The moving table of a screw-driven slide joins two rail blocks, the nut and the load. Four a year.

Datum: x along the travel and y across, from the table's middle; z from the mounting grid.
- Rail blocks: tops at z = 32, centred at y = ±14, 22.5 mm long and 17 mm wide. M2 threads 2.5 mm deep, at x = ±4 and 6 mm each side of the block's middle.
- Nut: 12 mm body on the axis z = 22, flange against x = -22, two M2.5 screws at y and z offsets of ±6 mm, on one diagonal.
- The nut runs in a channel 20 mm wide with its floor at z = 10. Stop screws there reach z = 13; at the ends of travel their edges stand at x = -22 and x = -12.
- Load face at z = 45: four M3 on 20 x 18 mm, and two 3 mm dowels at (16, 16) and (-16, -16).
- Limit switch rollers at y = 22.9, under x = ±17 at the travel's ends, pressed down to z = 27.5 to 28.
- A stall against a stop gives 230 N.

One milled piece of 6061 does four jobs, so no joint can shift between nut, blocks and load.

The plate is 44 x 48 x 13 mm. Its length leaves room beyond the 22.5 mm blocks for a 10 mm hanger at one end and a switch lug at each end, 0.75 mm clear of the blocks. Counterbores 9 mm deep leave 4 mm under the M2 heads, so a 6 mm screw enters the blocks by 2 mm of their 2.5.

The hanger is 19 mm wide and ends at z = 11.5. It clears the channel's floor and still meets the stop heads. Beside the 12.3 mm nut bore only 6.7 mm of width is left. At a stall, 230 N x 9.75 mm bends that section to about 20 MPa. The bore's 0.3 mm play lets the nut settle on its screw before it is tightened.

The lugs reach z = 27.75, with 30 degree ramps that lead the rollers under.

CAD program (build123d, mm):

```python
"""Carriage."""

import math
from collections import namedtuple
from build123d import *

RIGHT = (1, 0, 0)
BACK = (0, 1, 0)
DOWN = (0, 0, -1)
STANDING = (Align.CENTER, Align.CENTER, Align.MIN)
SIDES = (-1, 1)
LEAD_IN = 0.4
PITCH = {1.6: 0.35, 2: 0.4, 2.5: 0.45, 3: 0.5, 6: 1}
CLEARANCE = {1.6: 2, 2: 2.4, 2.5: 2.9, 3: 3.4, 6: 6.6}
COUNTERBORE = {2: 4.2, 2.5: 5, 3: 6, 6: 11}
Holes = namedtuple("Holes", "name kind at way d depth blind sink_d sink", defaults=(False, 0, 0))


def tapped(name, at, way, size, depth, blind=True):
    return Holes(name, "tapped", at, way, size, depth, blind)


def clear(name, at, way, size, depth, sink=0):
    return Holes(name, "plain", at, way, CLEARANCE[size], depth, False, COUNTERBORE[size] if sink else 0, sink)


def grid(xs, ys, zs):
    return [(x, y, z) for x in xs for y in ys for z in zs]


def pair(size, middle=0):
    return (middle - size / 2, middle + size / 2)


AXIS_Z = 22
RAIL_Z = 24
RAIL_Y = 14
BLOCK_H = 8
BLOCK_HOLES = (8, 12)
CARRIAGE_L, CARRIAGE_W, CARRIAGE_TOP, CARRIAGE_PATTERN, CARRIAGE_SINK = 44, 48, 45, (20, 18), 9
CARRIAGE_Z = RAIL_Z + BLOCK_H
HANGER_L, HANGER_W, HANGER_Z = 10, 19, 11.5
LUG_L, LUG_Y, LUG_RAMP, LUG_ANGLE = HANGER_L, 20.6, 2, 30
LUG_X = (CARRIAGE_L - LUG_L) / 2
NUT_D = 12
NUT_PITCH = 12
SWITCH_Z, SWITCH_PRESSED = 16, 11.75  # above its holes the roller rests at 13.36, trips at 12.03 and may go down to 11.47
LUG_Z = SWITCH_Z + SWITCH_PRESSED
NUT_FLOAT = 0.3
DOWEL_TIGHT = 0.03
HANGER_X = (-CARRIAGE_L / 2, HANGER_L - CARRIAGE_L / 2)
CARRIAGE_TAPS = tapped("Load holes", grid(pair(CARRIAGE_PATTERN[0]), pair(CARRIAGE_PATTERN[1]), [CARRIAGE_TOP]), DOWN, 3, 7)
LOAD_DOWEL_AT = 16
LOAD_DOWEL_IN = 6
CARRIAGE_DOWELS = Holes("Load dowel holes", "reamed", [(s * LOAD_DOWEL_AT, s * LOAD_DOWEL_AT, CARRIAGE_TOP) for s in SIDES], DOWN, 3 - DOWEL_TIGHT, LOAD_DOWEL_IN, True)
CARRIAGE_SCREWS = clear("Block screw holes", grid(pair(BLOCK_HOLES[0]), [y for s in SIDES for y in pair(BLOCK_HOLES[1], s * RAIL_Y)], [CARRIAGE_TOP]), DOWN, 2, CARRIAGE_TOP - CARRIAGE_Z, CARRIAGE_SINK)
NUT_SEAT = Holes("Seat of the nut", "bored", [(HANGER_X[0], 0, AXIS_Z)], RIGHT, NUT_D + NUT_FLOAT, HANGER_L)
NUT_SCREWS = tapped("Nut flange holes", [(HANGER_X[0], s * NUT_PITCH / 2, AXIS_Z + s * NUT_PITCH / 2) for s in SIDES], RIGHT, 2.5, HANGER_L, blind=False)


def drill(*groups):
    """Cuts groups of holes into the part being built. A blind thread's core runs on for two pitches."""
    for holes in groups:
        with Locations(*[Plane(at, z_dir=holes.way) for at in holes.at]):
            Cylinder(holes.d / 2, holes.depth, align=STANDING, mode=Mode.SUBTRACT)
            if holes.kind == "tapped" and holes.blind:
                Cylinder((holes.d - PITCH[holes.d]) / 2, holes.depth + 2 * PITCH[holes.d], align=STANDING, mode=Mode.SUBTRACT)
            if holes.sink:
                Cylinder(holes.sink_d / 2, holes.sink, align=STANDING, mode=Mode.SUBTRACT)
            if holes.kind == "bored":
                Cone(holes.d / 2 + LEAD_IN, holes.d / 2, LEAD_IN, align=STANDING, mode=Mode.SUBTRACT)


def block(xs, ys, zs, mode=Mode.ADD):
    """A rectangular boss or step between the given limits."""
    with Locations((min(xs), min(ys), min(zs))):
        Box(*(abs(b - a) for a, b in (xs, ys, zs)), align=Align.MIN, mode=mode)


def outline(plane, corners):
    """A sketch through corners (u, v) or (u, v, radius)."""
    with BuildSketch(plane) as sketch:
        Polygon(*[c[:2] for c in corners], align=None)
        for u, v, r in (c for c in corners if len(c) > 2 and c[2]):
            fillet(sketch.vertices().sort_by_distance((u, v, 0))[0], r)
    return sketch.sketch


run = LUG_RAMP / math.tan(math.radians(LUG_ANGLE))
with BuildPart() as carriage:
    block(pair(CARRIAGE_L), pair(CARRIAGE_W), (CARRIAGE_Z, CARRIAGE_TOP))
    block(HANGER_X, pair(HANGER_W), (HANGER_Z, CARRIAGE_Z))
    for a, b in (pair(LUG_L, s * LUG_X) for s in SIDES):  # a lug at each end works that end's limit switch
        lug = [(a, CARRIAGE_Z), (a, LUG_Z + LUG_RAMP), (a + run, LUG_Z), (b - run, LUG_Z), (b, LUG_Z + LUG_RAMP), (b, CARRIAGE_Z)]
        extrude(outline(Plane.XZ.offset(-LUG_Y), lug), CARRIAGE_W / 2 - LUG_Y, dir=BACK)
    drill(CARRIAGE_TAPS, CARRIAGE_DOWELS, CARRIAGE_SCREWS, NUT_SEAT, NUT_SCREWS)

result = carriage.part
```
